A guide robot stands on a pair of identical uprights that carry its screen, arms and head. Design the upright; 240 a year.

Heights are from its lower end.
- Ends: welded to a steel foot at 0 and to a shoulder frame at 963 mm. A 3 mm waist plate is welded round it at 527.
- Rear face: equipment trays, held by 4.2 mm thread-forming screws at 49, 199, 449, 667 and 771.
- Front face: a screen bracket with M6 nuts at 631 and 805. The bolts come from behind, each in a 10 mm sleeve that must bear on the inside of the front face.
- Load: its share of a push, 33 N at 919 mm, fore or aft. The top may move 5 mm.

Trays and bracket both want flat faces, and the ends are welded, so I take square S235 tube, 30 x 30 x 1.5 mm, sawn to 963 mm and drilled in a jig.

The push gives 33 x 919 = 30,300 N mm. The section's 1,464 mm³, rounded corners allowed for, brings that to 21 MPa, and the top moves about 2 mm. Stiffness is therefore no problem, and a thicker wall would only add weight high up.

Five 3.3 mm pilots in the rear wall take the tray screws. At each bracket bolt the front wall has a 6.6 mm hole and the rear wall a 10.2 mm one. The sleeve passes the rear wall and stops against the front one, so tightening the bolt clamps only the front wall to the bracket and cannot crush the tube.

CAD program (CadQuery, mm):

```python
"""Column tube. Its z counts from the floor under the robot: the lower end lies at z = 231. The rear face is at +y."""

import cadquery as cq

SCREEN_H = 568
SCREEN_LEAN = 10
SCREEN_FOOT = (0, -245, 674)
BEZEL_T = 18
VESA_BOSS = 6
DECK_Z = 220
DECK_T = 5
DECK_TOP = DECK_Z + DECK_T
TUBE = 30
TUBE_WALL = 1.5
COLUMN_X = 45
FOOT_T = 6
FRAME_TOP = 1200
FRAME_T = 6
TRAY_Z = (270, 690)
UPPER_TRAY_Z = (890, 1010)
TRAY_SCREWS = [(x, z) for x in (-COLUMN_X, COLUMN_X) for z in (TRAY_Z[0] + 10, 430, TRAY_Z[1] - 10)]
UPPER_TRAY_SCREWS = [(x, z) for x in (-COLUMN_X, COLUMN_X) for z in (UPPER_TRAY_Z[0] + 8, UPPER_TRAY_Z[1] - 8)]
SLEEVE_D = 10  # a sleeve through each tube takes the bracket bolt's pull
BRACKET_T = 2.5
BRACKET_HALF = 70
SCREEN = (
    cq.Location(SCREEN_FOOT)
    * cq.Location((0, 0, 0), (1, 0, 0), 90 - SCREEN_LEAN)
    * cq.Location((0, SCREEN_H / 2, 0))
)
CLEAR = {3: 3.4, 4: 4.5, 5: 5.5, 6: 6.6, 8: 9}
_low, _high = [
    (SCREEN * cq.Location((0, y, -BEZEL_T - VESA_BOSS - BRACKET_T / 2))).toTuple()[0]
    for y in (-BRACKET_HALF, BRACKET_HALF)
]
BRACKET_BOLTS = [(x, z) for x in (-COLUMN_X, COLUMN_X) for z in (round(_low[2] - 18), round(_high[2] + 18))]


def bore(zs, d, depth):
    """Holes that go from the rear face into the tube."""
    return (
        cq.Workplane("XZ", origin=(0, TUBE / 2, 0))
        .pushPoints([(0, z) for z in zs])
        .circle(d / 2)
        .extrude(depth)
    )


TUBE_Z = (DECK_TOP + FOOT_T, FRAME_TOP - FRAME_T)
TUBE_PILOTS = sorted({z for _, z in TRAY_SCREWS + UPPER_TRAY_SCREWS})
TUBE_BOLTS = sorted({z for _, z in BRACKET_BOLTS})


def make_column_tube():
    base = cq.Workplane("XY", origin=(0, 0, TUBE_Z[0]))
    length = TUBE_Z[1] - TUBE_Z[0]
    inside = TUBE - 2 * TUBE_WALL
    outer = base.rect(TUBE, TUBE).extrude(length).edges("|Z").fillet(3)
    inner = base.rect(inside, inside).extrude(length).edges("|Z").fillet(3 - TUBE_WALL)
    return (
        outer.cut(inner)
        .cut(bore(TUBE_PILOTS, 3.3, 5))
        .cut(bore(TUBE_BOLTS, CLEAR[6], TUBE))
        .cut(bore(TUBE_BOLTS, SLEEVE_D + 0.2, 5))
    )


result = make_column_tube()
```
